Four screws in each gantry are driven directly by step motors, so we need 1,200 couplings a year. Each joins two 8 mm shafts that end 1 mm apart inside it, and must pass the motor's 1.2 N m without slip or backlash.

On three of the four axes the coupling also sits in the thrust path. A needle bearing washer, 21 mm across, presses on one end, and the screw's 16 mm shoulder on the other; these two faces are 25 mm apart. The load is up to 1.4 kN. It must not travel through the grip on the shafts.

On these three the screw has no radial bearing at this end. The motor's bearings hold it, through the coupling. Around it 38 mm is free across. On the fourth axis a locknut on the screw keeps the coupling nearer the motor, whose shaft ends 1.7 mm past the coupling's middle. A motor must be exchangeable without letting go of the screw.

The screw's end hangs on the motor shaft, so the coupling has to be rigid: one piece of 6061-T6, turned to 20 mm, with a single reamed 8 mm bore that lines up both shafts.

Thrust goes from face to face. It is weakest at the slit across its middle, where half the ring carries 1.4 kN off centre: 1,400 / 132 + 1,400 × 4.7² / 870 = 46 MPa.

A slit 1 mm wide opens one side lengthwise. A cross slit through half the section divides it into two jaws, each with its own M2.5 screw, so the motor's jaw can be opened while the screw's stays shut. The fourth axis sets the width of the cross slit: at 1 mm it would end 0.5 mm past the middle, and the screw's jaw would also grip the last 1.2 mm of the motor's shaft. It is therefore 5 mm wide, ends 0.8 mm beyond that shaft, and leaves 1.5 mm of metal beside the sunk heads.

Tightened to 1.1 N m, a screw pulls 1.1 / (0.2 × 0.0025) = 2.2 kN. That is 2,200 / 3.39 = 650 MPa in its thread, so the screws must be of class 12.9; those of class 8.8 yield at 640 MPa. With friction of 0.15 on both sides of the shaft, and without counting the jaw's leverage, this holds 2 × 0.15 × 2,200 × 0.004 = 2.6 N m, twice the motor's torque.

The screws stand 6.2 mm off the axis, close beside the bore, with their heads sunk.

The model, in CadQuery:

```python
"""Coupling. A rigid clamp coupling. The cross slit gives each shaft a jaw of its own. A jaw holds 2.6 N m or more with its screw at 1.1 N m. Thrust goes through its faces."""

import cadquery as cq

CLEARANCE = {2.5: 2.7, 3: 3.4, 4: 4.5, 5: 5.5}
COUNTERBORE = {2.5: (5, 2.7), 3: (6, 3.2), 4: (7.5, 4.3), 5: (9.5, 5.5)}  # diameter, depth
LEAD_IN = 0.5
END_D = 8
COUPLING_D, COUPLING_L, SLIT = 20, 25, 1
CROSS_SLIT = 5  # ends 0.8 beyond the motor's shaft on the fourth axis
CLAMP_SCREW, CLAMP_X, CLAMP_SPAN, CLAMP_SEAT = 2.5, 6.2, 13, 3


slit = cq.Workplane("XY").box(COUPLING_D, SLIT, COUPLING_L, centered=(False, True, True))
cross_slit = cq.Workplane("XY").box(2 * COUPLING_D, COUPLING_D, CROSS_SLIT, centered=(True, False, True))

part = (
    cq.Workplane("XY")
    .cylinder(COUPLING_L, COUPLING_D / 2)
    .faces(">Z")
    .workplane()
    .hole(END_D)
    .edges("%CIRCLE")
    .chamfer(LEAD_IN)
    .cut(slit)
    .cut(cross_slit)
)

result = (
    part.copyWorkplane(cq.Workplane("ZX", origin=(CLAMP_X, COUPLING_D / 2, 0)))
    .rarray(CLAMP_SPAN, 1, 2, 1)
    .cboreHole(CLEARANCE[CLAMP_SCREW], COUNTERBORE[CLAMP_SCREW][0], COUPLING_D / 2 - CLAMP_SEAT, COUPLING_D / 2)
    .rarray(CLAMP_SPAN, 1, 2, 1)
    .hole(CLAMP_SCREW)
)
```
